I need the anticlockwise propeller, seen from above, for a ten-inch quadcopter: 254 mm diameter, 127 mm pitch, three blades. It gives up to 27 N of thrust and turns at up to 12,500 rpm.

It sits on a knurled 12 mm seat on the motor. A 5 mm shaft stands 17 mm proud of the seat, with M5 thread on its top 11 mm. A flange nut, 6.5 mm high with an 11.8 mm flange, clamps it, and the shaft must come right through the nut. Friction alone passes the drive torque of up to 0.63 N·m. Teams replace propellers often, so they must be cheap and alike. 20,000 a year, not counting spares.

Twisted blades, low price and 20,000 a year point to injection moulding, in PA6-GF30 for stiffness and toughness.

Spin is the first load to check. A blade weighs about 5.2 g with its centre near 55 mm, so at 1,309 rad/s it pulls 0.0052 × 0.055 × 1,309² = 490 N. The root has about 32 mm², which gives 15 MPa. Thrust bends the blade as well, so a spin test must follow.

Blade thickness falls from about 3.3 mm at the root to 1 mm at the tip, which keeps mass near the hub. The edges are thin, so the first shots need checking for short fill.

The hub is 17 mm across and 8.5 mm high. With the 6.5 mm nut that makes 15 mm, so the shaft shows 2 mm. Three curved pockets from above thin the hub so it does not sink on cooling. They leave a ring round the bore and lands between them for the nut. The bore starts at 5.1 mm on the seat, which centres it.

CAD program (build123d, mm):

```python
"""Propeller CCW."""

import math
from build123d import *

HUB_D, HUB_H, HUB_BORE, HUB_POCKET_R, HUB_POCKET_W, HUB_FLOOR = 17, 8.5, 5.1, 5.1, 2, 2
BLADES, BLADE_EDGE, BLADE_CAMBER = 3, 0.8, 0.035
BLADE_ROWS = [(5, 5, -5, 6.4, 2.2, 3.4), (10, 7, -7, 7.6, 2, 3.2), (17, 9.2, -9, 9.9, 1.7, 3), (26, 11.3, -10.6, 12.2, 1.3, 2.8), (38, 12.7, -11.6, 13.2, 1.1, 2.6),
              (52, 12.4, -11.2, 12.2, 2.2, 2.3), (70, 10.7, -9.6, 10.3, 3.9, 2), (92, 8, -8.1, 8.6, 5.1, 1.7), (110, 5.4, -7.2, 7.8, 5.5, 1.4),
              (120, 3.8, -6.7, 7.3, 5.6, 1.2), (124.5, 2, -6.5, 7, 5.7, 1.1), (126.8, -1.5, -6.4, 6.5, 5.7, 1)]
DRAFT = 1


def drafted(face, z0, z1, draft):
    """The face laid at z0 and drawn to z1, narrowing on the way."""
    face = face if face.normal_at().Z * (z1 - z0) > 0 else -face
    return Solid.extrude_taper(face.moved(Pos(0, 0, z0)), (0, 0, z1 - z0), draft)


def disc(x, y, d):
    return Face(Wire.make_circle(d / 2, Plane((x, y, 0))))


def camber_point(row, s, hand):
    """The point of a blade's mean line at the share s of its chord."""
    r, y0, y1, z0, z1, _ = row
    return Vector(r, hand * (y0 + (y1 - y0) * s), z0 + (z1 - z0) * s + 4 * BLADE_CAMBER * (y0 - y1) * s * (1 - s))


def blade_section(row, hand):
    shares = (0, 0.06, 0.18, 0.35, 0.55, 0.78, 1)
    half = [(BLADE_EDGE + (row[5] - BLADE_EDGE) * 2.6 * math.sqrt(s) * (1 - s)) / 2 for s in shares]
    back, face = ([camber_point(row, s, hand) + (0, 0, way * h) for s, h in zip(shares, half)] for way in (1, -1))
    return Wire([Edge.make_spline(back, parameters=shares), Edge.make_line(back[-1], face[-1]), Edge.make_spline(face, parameters=shares), Edge.make_line(face[0], back[0])])


hand = 1

blade = Solid.make_loft([blade_section(row, hand) for row in BLADE_ROWS])
with BuildPart() as prop:
    for end in (0, HUB_H):
        add(drafted(disc(0, 0, HUB_D), HUB_H / 2, end, DRAFT))
    with PolarLocations(0, BLADES):
        add(blade)
    with BuildSketch(mode=Mode.PRIVATE) as pocket:
        SlotArc(Edge.make_circle(HUB_POCKET_R, Plane.XY, 22, 98), HUB_POCKET_W)
    with PolarLocations(0, BLADES):
        add(drafted(pocket.face(), HUB_H, HUB_FLOOR, DRAFT), mode=Mode.SUBTRACT)
    add(drafted(disc(0, 0, HUB_BORE), 0, HUB_H, -0.5), mode=Mode.SUBTRACT)

result = prop.part
```
